Guide wheels are wanted for the belt drives of a take-out robot. Each wheel presses on the smooth back of a T5 belt, 16 mm wide, and turns it toward the driving pulley.

Measure from the outer face of the near bearing. There are two ball bearings, 8 × 19 × 6 mm, occupying 0 to 6 mm and 10 to 16 mm. The belt's middle runs at 10 mm. The belt must not be bent backwards round less than 30 mm diameter. A second wheel of the same kind turns 36 mm away, centre to centre, and both belt strands, 2.2 mm thick each, pass between the two.

At worst the belt pulls 700 N and turns through 119°, giving 1.2 kN on the wheel. Belt speed reaches 2 m/s, with frequent reversals, in oily dust. A robot has eight; plan for 1,600 a year.

The track is 30 mm in diameter, the smallest the belt allows, because the neighbouring wheel is close. This leaves 6 mm between tracks for 4.4 mm of belt.

Rims of 33 mm diameter keep the belt in line. The lane between them is 17 mm wide, 0.5 mm clear of the belt on each side. The wheel is 20 mm wide, which centres the lane on the belt.

Inside, two 18.99 mm seats give the bearings a light press fit. A 4 mm shoulder between them sets their spacing. The belt runs nearer the far bearing, which takes 70% of the load. Pressure in its seat is about 840/(6 × 19) = 7 MPa, so aluminium is strong enough, and its low inertia suits the reversals.

All surfaces are round, so the wheel is turned from 6061 bar.

CAD program (CadQuery, mm):

```python
"""Idler, drawn about its axis: the near bearing's outer face lies at z = 23, and the far bearing toward +z."""

import cadquery as cq

TEETH_FROM = 23
BELT_W = 16
BACK = 1
WHEEL_W = 20
IDLER_D = 30
BEARING = (8, 19, 6, 11.5)
BEARING_GAP = 4
BEARING_PRESS = 0.01


def idler_profile():
    """A smooth wheel with a rim at each side, and a shoulder between its two bearing seats."""
    _, outer, width, _ = BEARING
    r, rim, seat = IDLER_D / 2, IDLER_D / 2 + BACK / 2 + 1, (outer - BEARING_PRESS) / 2
    z0, z1, lane = TEETH_FROM, TEETH_FROM + WHEEL_W, (WHEEL_W - BELT_W - 1) / 2
    return [(seat + 0.4, z0), (rim, z0), (rim, z0 + lane), (r, z0 + lane), (r, z1 - lane), (rim, z1 - lane), (rim, z1), (seat + 0.4, z1), (seat, z1 - 0.4),
            (seat, z0 + width + BEARING_GAP), (seat - 1, z0 + width + BEARING_GAP), (seat - 1, z0 + width), (seat, z0 + width), (seat, z0 + 0.4)]


profile = idler_profile()

result = cq.Workplane("XZ").polyline(profile).close().revolve(360, (0, 0), (0, 1))
```
